- Joins the piston rod of a pneumatic toggle clamp to the toggle's link.
- Datum: axis of the 12 mm pin that crosses the part, and the mid-plane square to it.
- The link's eye is 10 mm thick and 21 mm across, on the mid-plane. The link swings forward, from 2° below level to 81° above.
- Two 22 mm rollers share the pin. They start 7.1 mm either side of the mid-plane and run on a flat track 11 mm behind the axis.
- The rod has an M10 stud 14 mm long; its shoulder sits 58 mm below the axis.
- A switch flag lies on a face 10.5 mm behind the axis, with M3 screws 29 and 36 mm below it, 1 mm off the mid-plane, reaching 4.5 mm in.
- Load: 1,400 N push, 1,280 N pull. The toggle's side force passes from pin to rollers.
- A release pin stands above the eye, on the rod's line, with a flat foot 12 mm across. When the clamp is shut, a hammer blow on this pin knocks the toggle back over its dead centre.
- 100 a year; it runs in grease.

Width is the tight dimension: the rollers leave 14.2 mm, and the link takes 10 mm of it. The fork is 14 mm wide with a 10.2 mm slot, so each leg is only 1.9 mm thick.

That is enough in normal running, when the legs carry just the rod's force. Beside the pin they leave 2 × 1.9 × 9 = 34 mm², and 1,280 N gives 37 MPa. I choose 42CrMo4 as sold, which has ample strength without hardening that could warp such thin legs.

It is milled from bar. Both eyes are reamed in line before the slot is cut, while the metal between them is still solid.

The slot ends 13 mm below the axis, 2.5 mm clear of the link's eye, and is open front and back for the link's swing. The outline is 21 mm deep, so it stays 0.5 mm off the rollers' track. The lower part is solid, for 15 mm of M10 thread and the flag's two M3 threads.

Both legs' crowns are milled flat, 10 mm above the axis. Left round, they stand 10.5 mm above it, level with the link's eye, so the release pin's foot also strikes the inner 0.9 mm of each leg, and its blows can burr those edges into the link's 0.1 mm of side play. With the flats 0.5 mm below the eye's top, the foot meets only the link, and the blow reaches the legs through the pin, on 2 × 1.9 × 12 = 46 mm².

The part in OpenSCAD (millimetres):

```openscad
// Rod fork.

$fn = 96;

PITCH = [[3, 0.5], [4, 0.7], [5, 0.8], [6, 1], [8, 1.25], [10, 1.5], [12, 1.75]];  // ISO coarse threads
CORE = [[3, 2.5], [4, 3.3], [5, 4.2], [6, 5], [8, 6.8], [10, 8.5], [12, 10.2]];  // tap drills
DRILL_POINT = 140;
PIN = 12;
EYE_R = 10.5;
SLOT = 10.2;
FORK_L = 58;
FORK_HALF = 7;
FORK_SLOT = 13;
FORK_CROWN = 10;  // lower than the link's eye, so that the release pin's foot strikes only the link
FLAG_SCREWS = [-29, -36];
FLAG_SCREW_Y = 1;
ROD_STUD = 14;
eps = 0.01;

// A blind hole down from z = 0 that ends in the drill's point.
module drill(d, depth) {
    rotate_extrude()
        polygon([
            [0, eps],
            [0, -depth - d / 2 / tan(DRILL_POINT / 2)],
            [d / 2, -depth],
            [d / 2, eps]
        ]);
}

// A blind thread, drilled some pitches deeper.
module tap(d, depth, pitches = 3) {
    translate([0, 0, -depth])
        cylinder(d = d, h = depth + eps);
    drill(lookup(d, CORE), depth + pitches * lookup(d, PITCH));
}

module profile() {
    difference() {
        union() {
            circle(EYE_R);
            translate([-EYE_R, -FORK_L])
                square([2 * EYE_R, FORK_L]);
        }
        // the crowns' flats
        translate([-EYE_R - eps, FORK_CROWN])
            square([2 * (EYE_R + eps), EYE_R]);
    }
}

difference() {
    rotate([90, 0, 0])
        linear_extrude(height = 2 * FORK_HALF, center = true)
            profile();

    translate([-EYE_R - eps, -SLOT / 2, -FORK_SLOT])
        cube([2 * (EYE_R + eps), SLOT, FORK_SLOT + EYE_R]);

    rotate([90, 0, 0])
        cylinder(d = PIN, h = 2 * (FORK_HALF + eps), center = true);

    translate([0, 0, -FORK_L])
        rotate([180, 0, 0])
            tap(10, ROD_STUD + 1);

    for (z = FLAG_SCREWS)
        translate([-EYE_R, FLAG_SCREW_Y, z])
            rotate([0, -90, 0])
                tap(3, 6);
}
```
